Pleated fabric bellows cover the rails on a robot's column, above and below its carriage. Each end of each bellows needs a flat, stiff frame to hold on to. The same frame is to fit at the column's foot, at its head and on both edges of the carriage: 240 a year.

Measured from the carriage's front plane and centre line:

- Bellows: a U open toward the column, 280 mm wide and 79 deep outside; the folds run 18 mm inward. They hang with about 11 N and must come off for greasing.
- Fixing points: M4 threads 12 mm behind the front plane, 100 mm either side of centre.
- Column face: 81 mm behind the front plane.
- Rail pads on that face: 12 mm thick, their outer edges 118 mm from centre, with a weld seam along each edge. Two of the frames travel past them at 0.6 m/s.
- Column's foot: the frame lies on the foot plate, to which the column, a tube with a 16 mm wall, is welded by a fillet seam round its outside.

The frame carries only the fabric, so a flat laser-cut piece in 3 mm S235 is stiff enough and needs no folding.

Its outline follows the bellows, but with shorter legs: a U 280 wide and 69 deep, which ends 12 mm short of the column. The band is 20 mm wide, so it covers the 18 mm folds and gives the fabric a flat face to hold on to.

The tight place is at the open ends. The legs' inner edges stand 120 mm from centre, only 2 mm outside the rail pads, and a weld seam fills that corner. I cut the two inner corners back by 10 mm so that the moving frames pass the pads' edges and the seam with over 8 mm to spare.

The column's foot sets the legs' length. The seam between column and foot plate is at least 6 mm wide, so legs as long as the fabric, 2 mm from the column, would overlap it by about 4 mm and the frame couldn't lie flat. Both legs are therefore 10 mm shorter than the fabric, and end 12 mm from the column; the last 10 mm of the fabric's edge stays free.

Two 4.5 mm holes meet the M4 threads. They lie in the front band, where all four places offer metal behind the frame.

CAD program (build123d, mm):

```python
"""Bellows frame."""

from collections import namedtuple
from build123d import *

X = Vector(1, 0, 0)
Z = Vector(0, 0, 1)
HANGING = (Align.CENTER, Align.CENTER, Align.MAX)
CLEAR = {3: 3.4, 4: 4.5, 5: 5.5, 6: 6.6, 8: 9, 10: 11, 12: 13.5, 16: 17.5, 20: 22}
COUNTERBORE = {5: (10, 6), 6: (11, 6.5), 8: (14, 9), 10: (18, 11), 12: (20, 13)}
Holes = namedtuple("Holes", "face points d depth kind blind pitch counterbore countersink", defaults=("drill", False, None, None, None))


def clear(face, points, m, depth, sunk=False):
    return Holes(face, points, CLEAR[m], depth, counterbore=COUNTERBORE[m] if sunk else None)


def top(z):
    return Plane((0, 0, z), X, Z)


def grid(xs, ys):
    return [(x, y) for x in xs for y in ys]


def both(size):
    return (-size, size)


def seen_from_below(points):
    return [(x, -y) for x, y in points]


COLUMN = 300
FACE = COLUMN / 2
RAIL_SEAT = 8
BLOCK_TOP = 55
CARRIAGE_W = 280
CARRIAGE_T = 20
SEAT_DEPTH = 2
CARRIAGE_X = FACE + RAIL_SEAT + BLOCK_TOP - SEAT_DEPTH + CARRIAGE_T
SIDE_W = CARRIAGE_X - FACE - 2
BELLOWS_DEPTH = SIDE_W
FRAME_T = 3
FRAME_RIM, FRAME_BOLTS = 20, grid([-12], both(100))
FRAME_CLIP = 10
FRAME_SHORT = 10  # the legs end that far before the fabric, clear of the seam at the column's foot


def drill(*patterns):
    """Cuts patterns of holes in the part being built; a blind thread has its core hole three pitches deeper."""
    for h in patterns:
        with Locations(h.face), Locations(*h.points):
            if h.counterbore:
                CounterBoreHole(h.d / 2, h.counterbore[0] / 2, h.counterbore[1], h.depth + 1)
            elif h.countersink:
                CounterSinkHole(h.d / 2, h.countersink / 2, h.depth + 1, 90)
            elif h.blind:
                Hole(h.d / 2, h.depth)
                core, depth = (h.d - h.pitch) / 2, h.depth + 3 * h.pitch
                Hole(core, depth)
                with Locations((0, 0, -depth)):
                    Cone(0, core, 0.6 * core, align=HANGING, mode=Mode.SUBTRACT)
            else:
                Hole(h.d / 2, h.depth + 1)


def horseshoe(inset, width, z=0, depth=BELLOWS_DEPTH):
    """The bellows' outline, open toward the column: a band of that width, set in from the carriage's front and sides."""
    x, y = -inset, CARRIAGE_W / 2 - inset
    half = [(x, y), (-depth, y), (-depth, y - width), (x - width, y - width)]
    with BuildSketch(top(z)) as band:
        Polygon(*half, *seen_from_below(half)[::-1], align=None)
    return band.sketch


with BuildPart() as frame:
    extrude(horseshoe(0, FRAME_RIM, depth=BELLOWS_DEPTH - FRAME_SHORT), amount=FRAME_T)
    chamfer(frame.edges().filter_by(Axis.Z).group_by(Axis.X)[0].sort_by(Axis.Y)[1:3], FRAME_CLIP)
    drill(clear(top(FRAME_T), FRAME_BOLTS, 4, FRAME_T))

result = frame.part
```
